Design the separator that parts one positive plate from the negative plates on both sides of it, and stores the acid between them.

- Positive plate: 41.5 mm wide, 68.3 mm high, 2.7 mm thick. Its top is 71 mm above the cell's floor, and its lower edge must not touch the floor.
- Negative plates: 41.5 x 71 mm, standing on the floor.
- The gap between plate faces is 2.04 mm at the floor and 2.16 mm at the top. The separator must be squeezed by 15 to 25% everywhere in it.
- The cell is 43.6 mm wide at the floor and about 45 mm at the top. Metal straps begin 5 mm above the plates and are cast hot onto the plates' lugs; in the dry lot they are brass, at about 1000 °C.
- No bare path may remain between unlike plates at their edges.
- The charged product holds sulfuric acid. A first lot is dry, from ordinary stock.
- 15 million a year.

One rectangle folded into a U covers both faces of the positive plate and its lower edge, so there are no loose sheets to line up. It is cut from a slit roll and folded over a blade. The dry lot takes needled felt of silica fibre, which bears the heat of the brass (see below); the charged product takes glass microfibre, which bears the acid and wicks it.

A free thickness of 2.7 mm gives just under 25% of squeeze in the 2.04 mm gap and 20% in the 2.16 mm one. The same 2.7 mm under the plate fills the space between its lower edge and the floor, and carries it.

At 44 mm wide the mat overhangs the plates by 1.25 mm a side; near the floor the cell walls press its edges in slightly. The legs end 2 mm above the plates, which parts their top edges too and still leaves 3 mm to the hot strap.

Those 3 mm would not save felt of wool or polyester from brass at about 1000 °C: it chars or melts below about 300 °C, and can catch fire. Glass microfibre softens near 700 °C, so it is no safe choice there either. Silica fibre bears 1000 °C for long and softens only above 1500 °C, and needling holds the felt together without a binder that could burn. It is sold as lagging for furnaces and exhausts.

CAD program (FreeCAD, mm):

```python
"""Mat. Folded in a U round a positive plate, about the y axis, and drawn at its free thickness.

The origin is on the fold's axis, 3.75 above the cell's floor; FLOOR and PLATE_TOP are heights above the case's underside.
"""

import FreeCAD as App
import Part
from FreeCAD import Vector

FLOOR = 2.5
PLATE_T = {"Positive": 2.7, "Negative": 1.7}
MAT_T, MAT_W, MAT_OVERHANG, MAT_SQUEEZE = 2.7, 44, 2, 0.6
PLATE_TOP = 73.5
FOLD_R = (PLATE_T["Positive"] - MAT_SQUEEZE) / 2
FOLD_Z = FLOOR + MAT_T + FOLD_R
MAT_LEG = PLATE_TOP + MAT_OVERHANG - FOLD_Z


def point(x, z):
    return Vector(x, -MAT_W / 2, z)


outer_r = FOLD_R + MAT_T
profile = Part.Wire([
    Part.Arc(point(-outer_r, 0), point(0, -outer_r), point(outer_r, 0)).toShape(),
    Part.LineSegment(point(outer_r, 0), point(outer_r, MAT_LEG)).toShape(),
    Part.LineSegment(point(outer_r, MAT_LEG), point(FOLD_R, MAT_LEG)).toShape(),
    Part.LineSegment(point(FOLD_R, MAT_LEG), point(FOLD_R, 0)).toShape(),
    Part.Arc(point(FOLD_R, 0), point(0, -FOLD_R), point(-FOLD_R, 0)).toShape(),
    Part.LineSegment(point(-FOLD_R, 0), point(-FOLD_R, MAT_LEG)).toShape(),
    Part.LineSegment(point(-FOLD_R, MAT_LEG), point(-outer_r, MAT_LEG)).toShape(),
    Part.LineSegment(point(-outer_r, MAT_LEG), point(-outer_r, 0)).toShape(),
])
mat = Part.Face(profile).extrude(Vector(0, MAT_W, 0))

result = mat
Part.show(result)
```
